Screwed forward, this part locks the hinge of a folding shovel; screwed back, it frees it. Datum: its front face when locked; x runs back along the handle.

- In front stand two hinge lugs, 14.6 mm apart and 7 mm thick, with flats square to the axis. The flats end 10 mm above it.
- The handle's steel nose carries an M22 × 2.5 thread from x = 7 to 28, and a 23 mm shoulder at x = 33. The part must travel 5 mm back and stop there.
- A separate hand grip, 35 mm across at its front, covers x = 11 to 42 and turns this part with up to 4 N·m.
- The folded blade lies 22 mm from the axis.
- Prying pushes on the face with 10 kN, 10 mm off the axis, shared by both lugs.
- Mud and rain. 100,000 a year.

The 10 kN lands near the rim, so the front is a solid steel flange, 33.5 mm across and 11 mm thick. Inside its 1.5 mm rounded edge, the face still covers about 4 mm of each lug's thickness at the end of the flat.

Behind it, in one piece, a sleeve takes the total length to 28 mm. The whole 21 mm of the nose's thread is then engaged, and the sleeve's end meets the shoulder after exactly 5 mm. Outside, the sleeve is a hexagon, 25 mm across flats, with its corners turned down to 27 mm. It takes the hand's torque by shape. The wall over the thread is only 1.5 mm at the flats, its thinnest place.

The blank is cold formed in 23MnB4, like a flange nut. Face and thread are cut in one chucking, so they run square to each other. It is then hardened to about 33 HRC, phosphated and oiled.

The model, in OpenSCAD:

```openscad
// Thrust ring.

$fn = 96;

ring_d = 33.5;
ring_l = 11;
ring_r = 1.5;
// the ring's hexagonal sleeve inside the hand grip
sleeve_d = 27;
sleeve_af = 25;
sleeve_end = 28;
thread_d = 22;

eps = 0.01;

// A hexagon with its corners taken off.
module sleeve_section() {
    intersection() {
        circle(r = sleeve_af / 2 / cos(30), $fn = 6);
        circle(d = sleeve_d);
    }
}

// Half section of the ring, its thrust face edge rounded.
module ring_profile() {
    steps = 24;
    polygon(concat(
        [[0, 0]],
        [for (i = [0 : steps])
            let (a = -90 + 90 * i / steps)
            [ring_d / 2 - ring_r + ring_r * cos(a), ring_r + ring_r * sin(a)]],
        [[ring_d / 2, ring_l], [0, ring_l]]
    ));
}

// the axis runs along +x, from the thrust face at x = 0
rotate([90, 0, 90])
difference() {
    // solid steel from the thrust face to the thread
    union() {
        rotate_extrude() ring_profile();
        linear_extrude(height = sleeve_end) sleeve_section();
    }
    // drawn without the thread's chamfers
    translate([0, 0, -eps])
        cylinder(d = thread_d, h = sleeve_end + 2 * eps);
}
```
